- The panel closes the back of a delivery robot's cabin and hides the cables behind the cargo box. Guests see it and brush against it.
- Datum: robot's centre at floor level; y rear, z up.
- Fixing: two steel rails with faces at y 180, z 490 and 730, drilled for 3.5 mm tapping screws at x ±60. The screws come from inside the cabin, through the emptied cargo space.
- Sides: it fills an opening in the two side shells from z 432 to 930, 298 mm wide at y 158, whose sides lean inward 18° toward the rear. The shells keep 0.7 mm away.
- Top: a cover lies over it at z 930 and ends at y 189.
- Room behind: up to y 240, within the base's outline, a circle of 245 mm radius.
- Indoor use, wiped with household cleaners. 2,000 a year.

No screw may show, and all of them come from inside, so the panel is a tray with an open front and four bosses on its inner face. Moulded ABS gives the bosses and the outer surface in one piece, and 2,000 a year repay the mould.

The walls are 3 mm. The 18° lean of the sides serves as draft, and top and foot have 1°. The outer face runs from y 218 at the foot to 188 at the top, 1 mm inside the cover's edge. Left whole, its lower corners would reach 252.5 mm from the robot's axis, 7.5 mm outside the base. So a flat runs up each of them, 244.5 mm from that axis, turned 30° from the rear and up to 25 mm wide. It keeps them within 244.9 mm, and the inside follows 3 mm behind it. The sunk field is 216 mm wide, as one of 246 mm would run into the flats. The bosses are 7.5 mm across with a 2.7 mm pilot, and all end at y 180 on the rails.

A plain face 498 mm high would show every sink mark. A field sunk 2 mm with bevelled edges breaks it up, and the inner wall follows it, so the thickness stays even except at the bosses. A square step inside would make the wall up to 4.3 mm thick behind the bevels, so the step is bevelled too, parallel to the outer bevel and 3 mm from it. The bosses stand behind the field itself, and their walls are up to 2.7 mm thick at the root, 90% of the panel's wall where 60% is usual, so sink marks would show there behind plain roots. Each boss therefore has a groove 2 mm wide and 1 mm deep round its root and a pilot that runs 1 mm into the wall, which bring its thickest spot from 3.6 to 3.1 mm, close to the panel's own 3 mm. A faint mark may still show. The tray's inside corners have a radius of 1.5 mm and the long outer edges 3 mm; the bosses' roots have 0.5 mm. The flats and the bevels meet the other faces at blunt angles, and their edges are left plain. The sides have no holes: nothing on the robot would use them, and they would let cleaner in to the cables.

CAD program (CadQuery, mm):

```python
"""Rear panel."""

import math
import cadquery as cq

WALL = 3  # thickness
DRAFT = 1  # degrees
CORNER_R = WALL / 2
FAR = 400  # beyond the robot's side
BOSS_D = 7.5
BOSS_PILOT = 2.7
BOSS_GROOVE, BOSS_ROOT_R = (12, 1), 0.5  # the groove round a boss's root, against sink marks: outside diameter and depth; the radius in it
ROOF_Z = 930
PANEL_Z, PANEL_BACK = 432, 158  # z of the panel's foot; y of its open side, toward the robot's front
PANEL_FOOT_Y, PANEL_TOP_Y = 218, 188
PANEL_HALF, PANEL_LEAN = 149, 18  # half width at its open side; slope of its sides
PANEL_FIELD, PANEL_SUNK, PANEL_EDGE = (108, 458, 896, 4), 2, 3  # its sunk, bevelled field; the radius of its long edges
PANEL_SEAM = (1, 0.6)  # under its top band: width and depth
PANEL_FLAT, PANEL_FLAT_TURN = 244.5, 30  # flats keep its lower corners within the base's radius of 245: distance from the robot's axis; degrees from the rear
RAIL_Z = (490, 730)
RAIL_Y = 180
PANEL_BOSS_X = 60


def tan(degrees):
    return math.tan(math.radians(degrees))


def peg(at, way, d, length, draft=0):
    """A cylinder of diameter d from at along way, widening by draft."""
    at, way = cq.Vector(*at), cq.Vector(*way)
    if draft:
        solid = cq.Solid.makeCone(d / 2, d / 2 + length * tan(draft), length, at, way)
    else:
        solid = cq.Solid.makeCylinder(d / 2, length, at, way)
    return cq.Workplane(obj=solid)


def boss(at, way):
    """A screw boss from its tip back into a wall."""
    return peg(at, way, BOSS_D, 60, DRAFT / 2).cut(peg(at, way, BOSS_PILOT, 60))


def panel_y(z):
    return PANEL_FOOT_Y + (PANEL_TOP_Y - PANEL_FOOT_Y) * (z - PANEL_Z) / (ROOF_Z - PANEL_Z)


def panel_body(inset=0, back=PANEL_BACK):
    """The rear panel's outer body, smaller by inset."""
    half = lambda y: PANEL_HALF - inset / math.cos(math.radians(PANEL_LEAN)) - (y - PANEL_BACK) * tan(PANEL_LEAN)
    low, high, lean = PANEL_Z + inset, ROOF_Z - inset, tan(DRAFT)
    plan = (
        cq.Workplane("XY", origin=(0, 0, 400))
        .polyline([(-half(back), back), (half(back), back), (half(240), 240), (-half(240), 240)])
        .close()
        .extrude(600)
    )
    side = (
        cq.Workplane("YZ", origin=(-FAR, 0, 0))
        .polyline([
            (back, low + (back - PANEL_BACK) * lean),
            (panel_y(low) - inset, low + (PANEL_FOOT_Y - PANEL_BACK) * lean),
            (panel_y(high) - inset, high - (PANEL_TOP_Y - PANEL_BACK) * lean),
            (back, high - (back - PANEL_BACK) * lean),
        ])
        .close()
        .extrude(2 * FAR)
        .edges(">Y")
        .fillet(8 - inset)
    )
    return plan.intersect(side)


def panel_recess(depth, more=0):
    """The sunk field of the rear panel, larger by more all round."""
    half, low, high, corner = PANEL_FIELD
    plane = cq.Plane(
        origin=(0, panel_y(0) - depth, 0),
        xDir=(-1, 0, 0),
        normal=(0, ROOF_Z - PANEL_Z, PANEL_FOOT_Y - PANEL_TOP_Y),
    )
    outside = cq.Workplane(plane).box(2 * FAR, 3 * FAR, 100, centered=(True, False, False))
    return (
        cq.Workplane("XZ", origin=(0, 100, (low + high) / 2))
        .rect(2 * (half + more), high - low + 2 * more)
        .extrude(-(FAR - 100))
        .edges("|Y")
        .fillet(max(corner + more, 1))
        .intersect(outside)
    )


def panel_dip(wall=0):
    """The sunk field with its bevels, or the step behind it, a wall's thickness away."""
    wires = [
        panel_recess(depth, wall * math.sqrt(2) - depth).faces("<Y").val().outerWire()
        for depth in (wall - 1, wall + PANEL_SUNK)
    ]
    return cq.Workplane(obj=cq.Solid.makeLoft(wires, True))


def panel_flat(turn, inset=0):
    """The room inside the flat on a lower corner, as round at its foot as the panel, smaller by inset."""
    far, low = PANEL_FLAT - inset, PANEL_Z - 0.5 + inset
    return (
        cq.Workplane("YZ", origin=(-FAR, 0, 0))
        .polyline([(-FAR, low), (far, low), (far, 1000), (-FAR, 1000)])
        .close()
        .extrude(2 * FAR)
        .edges(">Y and <Z")
        .fillet(8 - inset)
        .rotate((0, 0, 0), (0, 0, 1), turn)
    )


def rear_panel():
    wide, deep = PANEL_SEAM
    # the long edges at the rear
    panel = (
        panel_body()
        .edges()
        .filter(lambda e: e.Length() > 400 and e.Center().y > PANEL_BACK + 1)
        .fillet(PANEL_EDGE)
    )
    # the hollow, rounded everywhere but at its open side
    hollow = (
        panel_body(WALL, PANEL_BACK - 5)
        .faces("<X or >X or >Z")
        .edges("not(<Y)")
        .fillet(CORNER_R)
        .cut(panel_dip(WALL))
    )
    panel = panel.cut(hollow)
    for turn in (-PANEL_FLAT_TURN, PANEL_FLAT_TURN):
        panel = panel.union(panel_body(WALL - 0.4).cut(panel_flat(turn, WALL)))  # the wall behind the flat
        panel = panel.intersect(panel_flat(turn))
    panel = panel.cut(panel_dip())
    seam = (
        cq.Workplane("XY")
        .box(2 * FAR, FAR, wide, centered=(True, False, True))
        .translate((0, panel_y(PANEL_FIELD[2]) - deep, PANEL_FIELD[2]))
    )
    panel = panel.cut(seam)
    root = PANEL_SUNK + WALL - BOSS_GROOVE[1]  # depth of the grooves' floor
    for x in (-PANEL_BOSS_X, PANEL_BOSS_X):
        for z in RAIL_Z:
            # the groove, and the end of the pilot in the wall
            panel = panel.cut(peg((x, panel_y(z), z), (0, -1, 0), BOSS_GROOVE[0], 10, DRAFT).cut(panel_recess(root)))
            panel = panel.union(boss((x, RAIL_Y, z), (0, 1, 0)).cut(panel_recess(PANEL_SUNK + WALL / 2)))
    # the closed edges on the grooves' floor and at the pilots' ends
    return (
        panel.edges()
        .filter(lambda e: e.IsClosed() and e.Center().y > panel_y(e.Center().z) - root - BOSS_GROOVE[1] / 2)
        .fillet(BOSS_ROOT_R)
    )


result = rear_panel()
```
